Between a robot's tool flange and the bracket of its laser cutting head we need a connecting piece.

The flange follows ISO 9409-1-50-4-M6: four M6 threads on a 50 mm circle at 45°, a 31.5 mm pilot bore 7 mm deep, and a 6 mm dowel 25 mm above the centre. The bracket is two upright plates whose inner faces are 72 mm apart. Each has three holes for M5 at heights of −26, 0 and 26 mm, and places for two 4 mm dowels at ±13 mm, all 11 mm ahead of the flange's face.

The head must come back to the same place after removal. The wrist can apply 175 N m of bending and 73 N m about the flange axis. Every gram here costs payload. 120 a year.

The flange is round and the bracket flat, so I turn a disc and mill two flats on it, 72 mm apart. 6061 keeps it light.

The disc is 100 mm across because of the outer screws. Its flats are then 69 mm long, and the holes at 26 mm keep almost 9 mm to the edge. On a 90 mm disc they would keep 1 mm. At 22 mm thick, the M5 threads and 4 mm dowels sit in mid-thickness.

A 31.46 mm spigot, 4 mm long, centres the piece, and the 6 mm dowel sets its angle. This brings the head back to its place. Four M6 screws, with heads sunk 10 mm, hold it. Bending of 175 N m is worst along a diagonal, where only two screws take it, each 25 mm from the centre: 175,000 / (2 × 25) = 3.5 kN on each, well below their preload of about 9 kN.

A 22 mm hole through the middle saves weight. It is anodised at the end.

CAD program (FreeCAD, mm):

```python
"""Tool adapter. The flange's face is z = 0; z points ahead, away from the robot, and y up."""

import math
import FreeCAD as App
import Part
from FreeCAD import Vector


def facing(way, x=0, y=0, z=0):
    """A face through x, y, z that looks along an axis; if that is x, the face's own y points along +z."""
    out, right = {"+Z": (Vector(0, 0, 1), Vector(1, 0, 0)), "-Z": (Vector(0, 0, -1), Vector(1, 0, 0)),
                  "+X": (Vector(1, 0, 0), Vector(0, 1, 0)), "-X": (Vector(-1, 0, 0), Vector(0, -1, 0))}[way]
    return App.Placement(Vector(x, y, z), App.Rotation(right, out.cross(right), out, "ZXY"))


def ring_of(count, circle, start=None):
    """Points on a bolt circle, which straddle the axes unless a first angle is given."""
    turns = [math.radians((180 / count if start is None else start) + 360 * k / count) for k in range(count)]
    return [(circle / 2 * math.cos(t), circle / 2 * math.sin(t)) for t in turns]


def grid_of(xs, ys):
    return [(x, y) for x in xs for y in ys]


def both(size):
    return (-size, size)


# pitch, clearance, counterbore: ISO 261, ISO 273, ISO 4762
M = {5: (0.8, 5.5, 10), 6: (1, 6.6, 11)}
FIT = 0.04
LEAD = 0.5  # lead-in chamfer
DOWEL_DEPTH = 1.25  # in diameters, in each of the two pieces
ISO_PILOT, ISO_HOLES, ISO_DOWEL, ISO_DOWEL_AT = 31.5, ring_of(4, 50), 6, [(0, 25)]  # ISO 9409-1-50-4-M6
NOSE, NOSE_T, NOSE_SPIGOT, NOSE_BORE, NOSE_SINK = 100, 22, 4, 22, 10
SLIDE_W = 72
NOSE_SCREWS = (-26, 0, 26)
TOOL_DOWEL = 4
NOSE_DOWELS = both(13)


def chamfered(profile):
    """A turned profile of (diameter, z) or (diameter, z, chamfer), as points in the xz plane with its chamfers drawn."""
    corners, points = [Vector(p[0] / 2, 0, p[1]) for p in profile], []
    for k, (corner, given) in enumerate(zip(corners, profile)):
        ways = [corners[k - 1] - corner, corners[(k + 1) % len(corners)] - corner]
        points += [corner + way.normalize() * given[2] for way in ways] if len(given) > 2 else [corner]
    return points


def turned(profile):
    """The solid that a turned profile makes about z."""
    points = chamfered(profile)
    section = Part.Face(Part.makePolygon(points + points[:1]))
    return section.revolve(Vector(0, 0, 0), Vector(0, 0, 1), 360)


def sink(part, face, profile, at):
    tool = turned(profile)
    return part.cut([tool.transformed((face * App.Placement(Vector(x, y, 0), App.Rotation())).toMatrix())
                     for x, y in at])


def clear(part, face, m, depth, at, sunk):
    """Clearance holes for screws of size m, counterbored for their heads."""
    _, clearance, counterbore = M[m]
    return sink(part, face, [(0, 0), (counterbore, 0), (counterbore, -sunk), (clearance, -sunk),
                             (clearance, -depth), (0, -depth)], at)


def tapped(part, face, m, depth, at):
    """Blind threads, drilled three pitches deeper."""
    pitch = M[m][0]
    core, drilled = m - pitch, depth + 3 * pitch
    return sink(part, face, [(0, 0), (m, 0), (m, -depth), (core, -depth), (core, -drilled),
                             (0, -drilled - 0.18 * core)], at)


def doweled(part, face, d, at):
    """Blind reamed holes, drilled a little deeper."""
    depth, drill = DOWEL_DEPTH * d + 1, d - 0.2
    return sink(part, face, [(0, 0), (d, 0), (d, -depth), (drill, -depth), (drill, -depth - 1),
                             (0, -depth - 1 - 0.18 * drill)], at)


def faced(part, face, width, height, stock):
    """Mills away what stands proud of a face, over an oblong area."""
    block = Part.makeBox(width, height, stock, Vector(-width / 2, -height / 2, 0))
    return part.cut(block.transformed(face.toMatrix()))


NOSE_PROFILE = [(NOSE_BORE, -NOSE_SPIGOT, LEAD), (ISO_PILOT - FIT, -NOSE_SPIGOT, LEAD), (ISO_PILOT - FIT, 0),
                (NOSE, 0, 2), (NOSE, NOSE_T, 2), (NOSE_BORE, NOSE_T, 2)]
NOSE_FLATS = [facing("+X", SLIDE_W / 2, 0, NOSE_T / 2), facing("-X", -SLIDE_W / 2, 0, NOSE_T / 2)]

nose = turned(NOSE_PROFILE)
nose = clear(nose, facing("+Z", z=NOSE_T), 6, NOSE_T, ISO_HOLES, NOSE_SINK)
nose = doweled(nose, facing("-Z"), ISO_DOWEL, [(x, -y) for x, y in ISO_DOWEL_AT])
for flat in NOSE_FLATS:
    nose = faced(nose, flat, NOSE, NOSE, NOSE)
    nose = tapped(nose, flat, 5, 9.5, grid_of(NOSE_SCREWS, (0,)))
    nose = doweled(nose, flat, TOOL_DOWEL, grid_of(NOSE_DOWELS, (0,)))

result = nose
Part.show(result)
```
